- Stops the two rails of a lift mast's inner frame from twisting near their tops.
- Datum: the rails' rear faces and the middle of the mast. The rails are channels that open toward each other, each from 220 to 320 mm off the middle.
- Rollers inside the channels press about 20 kN on a flange, roughly 75 mm from the section's shear centre. Each rail is twisted by 1.5 kN m, in opposite senses.
- At assembly a lift cylinder is lowered between the rails from above. Its sheaves reach 7 mm behind the datum faces, out to 175 mm off the middle, and must pass.
- Room: 160 mm behind the rails and 100 mm of height.
- 40 a year, painted, indoors.

A straight bar across the rails' rear faces would block the sheaves, which stand out 7 mm. So the tie is a flat U: two arms butt on the rails, and the cross bar stands 70 mm behind them.

The opposite twists bend the bar evenly along its length with 1.5 kN m. It is 70 mm deep in 25 mm plate, which gives 25 × 70² / 6 = 20,400 mm³ and 73 MPa. The arms are 98 mm wide and see 37 MPa. They cover almost the whole flange, with 2 mm left at the outer side for the weld.

The inner corners, where the force turns, have 30 mm radii, and the outer ones 20 mm. S355 plate suits both the stress and the welding, and a laser cuts the whole outline in one pass.

The part in CadQuery (millimetres):

```python
"""Brow tie."""

import cadquery as cq

INNER_Y = 320
INNER_W = 100
TIE_T = 25

opening = (
    cq.Workplane("XY")
    .box(70, 2 * (INNER_Y - INNER_W), TIE_T, centered=(False, True, False))
    .edges("|Z and >X")
    .fillet(30)
)

tie = (
    cq.Workplane("XY")
    .box(140, 2 * (INNER_Y - 2), TIE_T, centered=(False, True, False))
    .edges("|Z and >X")
    .fillet(20)
    .cut(opening)
)

result = tie
```
